- Each cart has two casters, each with two cheeks; 160 a year.
- A cheek joins the wheels' fixed axle to the fork plate above.
- Datum: the axle's axis, 50 in diameter and 125 above the floor.
- Fork plate underside: 135 above, reaching from -200 to 55 along the travel. The swivel axis is at -120.
- A rib between the cheeks, 15 thick, hangs 60 down from the plate at -190 to -175.
- The axle's head (68) or nut (70) bears on the outer face. A stop beside the head is held by two M8 screws, 17 to each side and 42 above.
- Load: 22.5 kN upward from the axle.
- Concrete floor, dust, damp.

The cheek hangs from the fork plate like a bracket, with its foot at one end, because the axle trails the swivel. Its top edge runs from -190 to 45, which leaves 10 of plate at each end for the weld. At the far end it is 65 high, enough to weld the 60 mm rib to. From there the lower edge slopes at 35° down to a radius of 52 round the axle. That leaves 27 of metal round the bore and 73 above the floor.

I use 20 mm S355, cut by laser. The axle presses on the bore with 22,500/(50 × 20) = 22.5 MPa, and the thickness also holds 20 mm of M8 thread.

The axle bore is finished in line with the opposite cheek's after welding, as the heat would pull finished holes apart. A chamfer leads the axle in. All cheeks have the M8 holes, so one part serves either side.

The part in build123d (millimetres):

```python
"""Fork cheek. The origin is on the axle."""

from math import cos, radians, sin, tan
from build123d import *

CASTER_D = 250
TRAIL = 120
CHEEK_T = 20
CHEEK_R = 52
CHEEK_SLOPE = 35
AXLE_D = 50
FORK_Z = 260
FORK_FROM = -80
FORK_TO = TRAIL + 55
FORK_LAND = 10
AXLE_STOP_SCREWS = [(-17, 42), (17, 42)]
LEAD_IN = 1

top, left, right = FORK_Z - CASTER_D / 2, FORK_FROM + FORK_LAND - TRAIL, FORK_TO - FORK_LAND - TRAIL
knee = (-CHEEK_R * sin(radians(CHEEK_SLOPE)), -CHEEK_R * cos(radians(CHEEK_SLOPE)))
with BuildPart() as cheek:
    with BuildSketch():
        with BuildLine():
            Polyline(knee, (left, knee[1] + (knee[0] - left) * tan(radians(CHEEK_SLOPE))), (left, top), (right, top), (CHEEK_R, 0))
            ThreePointArc((CHEEK_R, 0), (0, -CHEEK_R), knee)
        make_face()
    extrude(amount=CHEEK_T)
    with Locations((0, 0, CHEEK_T)):
        CounterSinkHole(AXLE_D / 2, AXLE_D / 2 + LEAD_IN, counter_sink_angle=90)
    with Locations(AXLE_STOP_SCREWS):
        Hole(8 / 2)

result = cheek.part
```
